Lower half of a box that files 25 microscope slides on their long edges. Datum: centre of the seam plane, z up.

- **Slides:** 75 to 76.2 x 25 to 26 x 0.9 to 1.2 mm, across the width. They may not touch each other; their faces may be touched only over the last 5 mm at each end. At least 6 mm of top edge stays free.
- **Lid:** lands at z = 0, 88 x 141 mm outside. Skirt inside 83.2 x 136.2 mm at the rim, narrowing upward at 1° a side. Its long walls yield at 65 N/mm, 50 mm either side of mid-length. Pull-off 5 to 20 N at friction 0.4. Its lining is at z = 14.
- **Floor liner:** 64 x 130.5 x 1 mm, glued down.
- **Box below:** four L-shaped corner ridges, 0.75 mm high, 64.6 x 117.6 mm over their outer faces, legs 12 mm.
- **Load:** 50 N down on the seam.
- **Room:** 22 mm below the seam.
- **Surroundings:** -20 to 60 °C, detergent, brief 70% ethanol.
- **Quantity:** 100,000 a year.

Twenty-six ribs a side, in one piece with the walls, call for injection moulding at this volume. High-impact polystyrene shrinks little, which the lid fit needs.

The floor is at z = -14: 1 mm of liner, a 26 mm slide and 1 mm of headroom reach the lining at 14. Slots are 1.7 mm wide at the floor, at 5.2 mm pitch, with bevelled mouths. Rib rows 69 mm apart touch at most 4.4 mm of a slide's end.

The 5 mm lip clears the skirt by 0.25 mm a side. Four pads, 50 mm either side of mid-length, press 0.17 mm into it. I estimate the lip at 185 N/mm, so with the skirt 48 N/mm, and 4 x 0.17 x 48 x 0.38 gives about 12 N. Moulding scatter of 0.1 mm a side, either way, makes that 5.1 to 19.7 N, just inside the 5 to 20 N allowed. A press of 0.2 mm would give 7 to 22 N, and the tightest lids would miss the 20 N limit by 2 N.

Solid walls of 4.2 to 4.5 mm carry shoulder and lip but cool slowly; a hole cores each corner. R0.75 at the floor stays below the liner's face. Four L-shaped feet stand outside the ridges with 0.4 mm of play.

The model, in CadQuery:

```python
"""Base."""

from math import radians, tan
import cadquery as cq

LENGTH, WIDTH, HEIGHT = 141, 88, 35
CORNER = 2.5
BACK_EDGE = 1.5
SEAM_EDGE = 0.4
DRAFT = 1
FLOOR_T = 3
GATE_W, GATE_DEPTH, GATE_SIDES, GATE_SCAR = 6, 1.8, 80, 0.1  # the trimmed gate, halfway along one long edge
FOOT_H, FOOT_W, FOOT_LEG, FOOT_DRAFT = 0.75, 1.4, 12, 10
FOOT_INSET = 10
LID_H, SKIRT = 16.5, 2.4
SKIRT_L, SKIRT_W = LENGTH - 2 * SKIRT, WIDTH - 2 * SKIRT  # inside, at the rim
BASE_H = HEIGHT - LID_H - 2 * FOOT_H
SIDE_DRAFT = 2.5  # the long sides follow the slope of the well, so that the solid walls stay even
FLOOR_Z = FLOOR_T - BASE_H
LIP_H, LIP_CORNER, LEAD_IN = 5, 2, 0.5
LIP_PLAY, GRIP = 0.25, 0.17  # a side: the lip runs free, and four low pads on its long sides spread the skirt
PAD_R, PAD_PITCH = 15, 100  # in place of a straight, tight lip, which moulding scatter would loosen or jam
RAMP_H, RAMP_DEPTH = 2, 0.6  # a pad curves back into the lip, so that a cocked lid rides over it
LIP_L, LIP_W = SKIRT_L - 2 * LIP_PLAY, SKIRT_W - 2 * LIP_PLAY
MOUTH_L, MOUTH_W = 132.8, 79.6
SLOTS, PITCH = 25, 5.2
SLOT_SPAN, SLOT_W, RIB_DRAFT = 77.8, 1.7, 0.5  # slide slot for ISO 8037-1 slides, at the foot of the wall
RIB_NOSE, NOSE_DRAFT = 2.2, 2  # behind its nose a rib widens on two bevels, which steer a slide in
RIB_GAP = 69  # between the two rows, on the floor
RIB_KNEE, RIB_TOP = -8, 4  # the nose curves back into the wall between these heights
ROOT_R = FLOOR_T / 4  # at the foot of ribs and walls; it ends below the floor liner's face, clear of the slides
PIN_D, PIN_DEPTH, PIN_DRAFT, PIN_TIP = 3.5, 12, 2, 1


def slope(angle):
    return tan(radians(angle))


def rounded_rect(width, length, corner):
    return cq.Sketch().rect(width, length).vertices().fillet(corner)


def rib_row():
    foot, top, in_wall = (RIB_GAP / 2, FLOOR_Z), (MOUTH_W / 2, RIB_TOP), (MOUTH_W + LIP_W) / 4
    knee = (RIB_GAP / 2 + (RIB_KNEE - FLOOR_Z) * slope(NOSE_DRAFT), RIB_KNEE)
    row = (
        cq.Workplane("XZ")
        .moveTo(*foot)
        .lineTo(*knee)
        .tangentArcPoint(top, relative=False)
        .lineTo(in_wall, RIB_TOP)
        .lineTo(in_wall, FLOOR_Z)
        .close()
        .extrude(MOUTH_L / 2, both=True)
    )
    # slots
    slots = (
        cq.Workplane("YZ", origin=(0, 0, (FLOOR_Z + RIB_TOP) / 2))
        .placeSketch(
            cq.Sketch().rarray(PITCH, 1, SLOTS, 1).trapezoid(SLOT_W, RIB_TOP - FLOOR_Z, 90 + RIB_DRAFT)
        )
        .extrude(WIDTH / 2)
    )
    # their mouths: a 60 degree V that runs up the nose
    nose = cq.Workplane("XZ").moveTo(*foot).lineTo(*knee).tangentArcPoint(top, relative=False)
    mouths = (
        cq.Workplane("XY", origin=(RIB_GAP / 2, 0, FLOOR_Z))
        .rarray(1, PITCH, 1, SLOTS)
        .polygon(3, (PITCH - RIB_NOSE) / slope(30))
        .sweep(nose, transition="transformed")
    )
    return row.cut(slots).cut(mouths)


def shell_blank(height, side_draft):
    """The outside of either half, seam down."""
    seam = rounded_rect(WIDTH, LENGTH, CORNER)
    back = rounded_rect(WIDTH - 2 * height * slope(side_draft), LENGTH - 2 * height * slope(DRAFT), CORNER)
    blank = (
        cq.Workplane("XY")
        .placeSketch(seam, back.moved(cq.Location(cq.Vector(0, 0, height))))
        .loft(ruled=True)
        .faces(">Z").edges().fillet(BACK_EDGE)
        .faces("<Z").edges().fillet(SEAM_EDGE)
    )
    # gate scar
    scar = (
        cq.Workplane("YZ", origin=(WIDTH / 2 + GATE_SCAR, 0, SEAM_EDGE + GATE_DEPTH / 2))
        .placeSketch(cq.Sketch().trapezoid(GATE_W, GATE_DEPTH, GATE_SIDES))
        .extrude(-SEAM_EDGE)
    )
    return blank.union(scar)


def stacking_corners(inset):
    length, width = LENGTH - 2 * inset, WIDTH - 2 * inset
    corners = (
        cq.Sketch()
        .rect(width, length)
        .rect(width - 2 * FOOT_W, length - 2 * FOOT_W, mode="s")
        .rect(width - 2 * FOOT_LEG, LENGTH, mode="s")
        .rect(WIDTH, length - 2 * FOOT_LEG, mode="s")
    )
    return cq.Workplane("XY").placeSketch(corners).extrude(FOOT_H, taper=FOOT_DRAFT)


def friction_pad():
    ramp_z = LIP_H - RAMP_H
    crest = PAD_R - ramp_z * slope(DRAFT)
    return (
        cq.Workplane("XZ")
        .moveTo(PAD_R, 0)
        .lineTo(crest, ramp_z)
        .tangentArcPoint((crest - RAMP_DEPTH, LIP_H), relative=False)
        .lineTo(0, LIP_H)
        .lineTo(0, 0)
        .close()
        .revolve(360, (0, 0, 0), (0, 1, 0))
    )


base = shell_blank(BASE_H, SIDE_DRAFT).rotate((0, 0, 0), (1, 0, 0), 180)

# lip, with its friction pads
lip = cq.Workplane("XY").placeSketch(rounded_rect(LIP_W, LIP_L, LIP_CORNER)).extrude(LIP_H, taper=DRAFT)
base = base.union(lip).faces(">Z").edges().fillet(LEAD_IN)
pad = friction_pad().val()
pads = (
    cq.Workplane("XY")
    .rarray(SKIRT_W + 2 * (GRIP - PAD_R), PAD_PITCH, 2, 2)
    .eachpoint(lambda loc: pad.moved(loc))
)
base = base.union(pads)

# well: its long walls lead the slides' ends down to the span of the slots
well = (
    cq.Workplane("XY", origin=(0, 0, FLOOR_Z))
    .rect(SLOT_SPAN, MOUTH_L - 2 * (LIP_H - FLOOR_Z) * slope(DRAFT))
    .workplane(offset=LIP_H - FLOOR_Z)
    .rect(MOUTH_W, MOUTH_L)
    .loft(ruled=True)
)
base = base.cut(well)

# ribs; they and the walls are rounded into the floor
ribs = rib_row()
base = base.union(ribs).union(ribs.rotate((0, 0, 0), (0, 0, 1), 180))
base = base.faces(cq.selectors.NearestToPointSelector((0, 0, FLOOR_Z))).edges().fillet(ROOT_R)

# corner coring
pins = (
    cq.Workplane("XY", origin=(0, 0, -BASE_H))
    .rarray(MOUTH_W, MOUTH_L, 2, 2)
    .circle(PIN_D / 2)
    .extrude(PIN_DEPTH, taper=PIN_DRAFT)
    .faces(">Z").edges().fillet(PIN_TIP)
)
base = base.cut(pins)

# feet
feet = stacking_corners(FOOT_INSET).rotate((0, 0, 0), (1, 0, 0), 180).translate((0, 0, -BASE_H))
result = base.union(feet)
```
